Welding glasses get their temple length from this sliding piece, which joins a sleeve to a soft ear tip. 100,000 a year.

Datum: centre of the sleeve's mouth; distances forward into the sleeve.

- Bore 2.9 mm thick x 7.3 mm high, slightly flared at the mouth. The track runs on to a fixed stop at 45 mm.
- The wall on the head side is 1 mm thick. Its slot has five round scallops, 2.6 mm across, centred 6 to 24 mm in at 4.5 mm pitch, with 1.7 mm waists between.
- The piece must click into each scallop, move by hand with 10 N or less, and go in from the mouth without tools.
- A 30 N outward pull at the longest setting must not free it.
- Ear tip: starts 31.5 mm outside the mouth at the longest setting, heading 12 degrees towards the head. It is 4.1 x 8.6 mm in section, curves inward on a 42 mm radius for 25 mm, then runs straight for 13 mm, seen from above. It sinks with the square of the distance, to 10 mm at its end, and must not pull off.

Clicking and stopping can both come from a tongue moulded into the bar. Polycarbonate takes the bending. The mould opens sideways, so tongue, slits and stud lie along the pull.

The bar is 2.6 x 7 mm, 0.3 mm under the bore each way. The tongue is 15 mm long and thins from 1.7 to 1.3 mm, which leaves 1.3 mm behind its tip to sink into. Its tapered stud is 3.2 mm wide at the root, wider than a scallop, so it sits without play. At a waist the tongue is bent 1.0 mm: 1.5 x 1.7 x 1.0 / 15² = 1.1% strain. Pushing in should take 2 to 3 N; pulling out may reach 11 N, which samples must settle.

An upright heel on the stud meets the slot's end. At 30 N it also bends the tongue: 30 x 1.6 / (3.2 x 1.35² / 6) = 49 MPa. The push along the tongue adds 30 / (3.2 x 1.35) = 7 MPa on the same face. That makes 56 MPa, close to polycarbonate's yield at about 60, to be tried.

Outside, the bar bends 12 degrees on a 60 mm radius. A 2 x 4.6 mm tang, with a 2 mm cross hole, runs on into the tip as its core and key.

The model, in FreeCAD:

```python
"""Right arm, as seen from the front: it goes to the wearer's left ear. Drawn at the longest setting.

x points away from the head, y out of the sleeve, z up. The centre of the sleeve's mouth is at x = 2.85, y = 92.5, z = 0.
"""

import FreeCAD as App
import Part
from FreeCAD import Vector
from math import cos, radians, sin, tan

STUD_Y = 86.5
SCALLOP_D = 2.6
ARM_X = 3
ARM_T = 2.6
ARM_H = 7
ARM_R = 0.7
ARM_Y, BEND_Y, BEND_R, BEND_ANGLE = 65.5, 111.5, 60, 12
TONGUE_L, TONGUE_W, TONGUE_T, TONGUE_TIP, TONGUE_SLIT = 15, 3.2, 1.7, 1.3, 0.6  # it thins from root to tip
STUD_D, STUD_H, STUD_TAPER = 3.2, 1.4, 30  # wider than a scallop: the tongue stays bent by 0.2, the stud 0.9 deep in the slot
HEEL_W, HEEL_H = 1.3, 1.5
TANG_T, TANG_H, TANG_PART, KEY_D = 2, 4.6, 0.6, 2
TIP_R, TIP_ANGLE, TIP_STRAIGHT = 42, 34, 13
TIP_DROP = 10

X, Z = Vector(1, 0, 0), Vector(0, 0, 1)


def on_bend(angle):
    """The point of the bar's bend at an angle in degrees, seen from above."""
    a = radians(angle)
    return ARM_X - BEND_R + BEND_R * cos(a), BEND_Y + BEND_R * sin(a)


def tip_heading(t):
    """How far the ear tip's curve has turned from +y at the share t of the tip's length, in radians."""
    return radians(BEND_ANGLE) + t * (radians(TIP_ANGLE) + TIP_STRAIGHT / TIP_R)


def tip_plan(t):
    """The point of the ear tip's curve at the share t of the tip's length, seen from above."""
    x, y = on_bend(BEND_ANGLE)
    start, a = tip_heading(0), tip_heading(t)
    return x + TIP_R * (cos(a) - cos(start)), y + TIP_R * (sin(a) - sin(start))


def on_tip(t):
    """The point at the share t of the ear tip's length, drooping behind the ear."""
    x, y = tip_plan(t)
    return x, y, -TIP_DROP * t * t


def rounded(width, height, radius, centre):
    """The outline of a rounded rectangle, upright and square to y."""
    w, h = width / 2, height / 2
    x, y = w - radius, h - radius
    wire = Part.Wire([
        Part.makeLine(Vector(-x, -h, 0), Vector(x, -h, 0)),
        Part.makeCircle(radius, Vector(x, -y, 0), Z, 270, 360),
        Part.makeLine(Vector(w, -y, 0), Vector(w, y, 0)),
        Part.makeCircle(radius, Vector(x, y, 0), Z, 0, 90),
        Part.makeLine(Vector(x, h, 0), Vector(-x, h, 0)),
        Part.makeCircle(radius, Vector(-x, y, 0), Z, 90, 180),
        Part.makeLine(Vector(-w, y, 0), Vector(-w, -y, 0)),
        Part.makeCircle(radius, Vector(-x, -y, 0), Z, 180, 270),
    ])
    wire.Placement = App.Placement(centre, App.Rotation(X, 90))
    return wire


def tang_section(t):
    return rounded(TANG_T / cos(tip_heading(t)), TANG_H, 0.5, Vector(*on_tip(t)))


def prism(points, width):
    """A polygon seen from above, extruded to a width centred on z = 0."""
    corners = [Vector(x, y, -width / 2) for x, y in points]
    return Part.Face(Part.makePolygon(corners + corners[:1])).extrude(Vector(0, 0, width))


def round_end(solid, radius):
    """Fillet the edges along x at the solid's +y end."""
    end = solid.BoundBox.YMax - 0.01
    edges = [e for e in solid.Edges if e.BoundBox.YMin > end and e.BoundBox.ZLength < 0.01]
    return solid.makeFillet(radius, edges)


def make_right_arm():
    face_x = ARM_X - ARM_T / 2

    # Centre line of the bar, running a little into the ear tip
    bend_start, bend_end = Vector(ARM_X, BEND_Y, 0), Vector(*on_bend(BEND_ANGLE))
    line = Part.Wire([
        Part.LineSegment(Vector(ARM_X, ARM_Y, 0), bend_start).toShape(),
        Part.Arc(bend_start, Vector(*on_bend(BEND_ANGLE / 2)), bend_end).toShape(),
        Part.Arc(bend_end, Vector(*tip_plan(0.02)), Vector(*tip_plan(0.04))).toShape(),
    ])
    arm = line.makePipeShell([rounded(ARM_T, ARM_H, ARM_R, Vector(ARM_X, ARM_Y, 0))], True, False)
    end_face = min(arm.Faces, key=lambda f: f.CenterOfMass.y)
    arm = arm.makeChamfer(0.3, end_face.Edges)

    # tang, with the hole that keys the ear tip
    tang = Part.makeLoft([tang_section(TANG_PART * i / 6) for i in range(7)], True, False)
    key = Part.makeCylinder(KEY_D / 2, 10, Vector(*on_tip(TANG_PART / 2)) - X * 5, X)
    arm = arm.fuse(tang).cut(key)

    # spring tongue, thinner than the bar so that it can sink
    root_y, end_y = STUD_Y - TONGUE_L, STUD_Y + TONGUE_W / 2
    window_l = TONGUE_L + TONGUE_W / 2 + TONGUE_SLIT
    window_w = TONGUE_W + 2 * TONGUE_SLIT
    window = round_end(Part.makeBox(10, window_l, window_w, Vector(0, root_y, -window_w / 2)), TONGUE_W / 2)
    low_root, low_end = Vector(face_x, root_y, -TONGUE_W / 2), Vector(face_x, STUD_Y, -TONGUE_W / 2)
    high_root, high_end = Vector(face_x, root_y, TONGUE_W / 2), Vector(face_x, STUD_Y, TONGUE_W / 2)
    outline = Part.Wire([
        Part.LineSegment(low_root, low_end).toShape(),
        Part.Arc(low_end, Vector(face_x, end_y, 0), high_end).toShape(),
        Part.LineSegment(high_end, high_root).toShape(),
        Part.LineSegment(high_root, low_root).toShape(),
    ])
    tongue = Part.Face(outline).extrude(Vector(TONGUE_T, 0, 0))
    back_x = face_x + TONGUE_T
    wedge = prism([(back_x, root_y), (back_x, end_y), (face_x + TONGUE_TIP, end_y)], TONGUE_W)
    arm = arm.cut(window).fuse(tongue.cut(wedge)).removeSplitter()

    # tapered stud that clicks into the scallops; its upright, rounded heel is the outer stop
    stud_tip_r = STUD_D / 2 - STUD_H * tan(radians(STUD_TAPER))
    stud = Part.makeCone(STUD_D / 2, stud_tip_r, STUD_H, Vector(face_x, STUD_Y, 0), Vector(-1, 0, 0))
    heel_y = STUD_Y + SCALLOP_D / 2
    heel = prism([(face_x, STUD_Y), (face_x, heel_y), (face_x - HEEL_H, heel_y), (face_x - HEEL_H, STUD_Y + 0.5),
                  (face_x - STUD_H, STUD_Y)], HEEL_W)
    heel = round_end(heel, 0.6)
    return arm.fuse(stud).fuse(heel).removeSplitter()


result = make_right_arm()
Part.show(result)
```
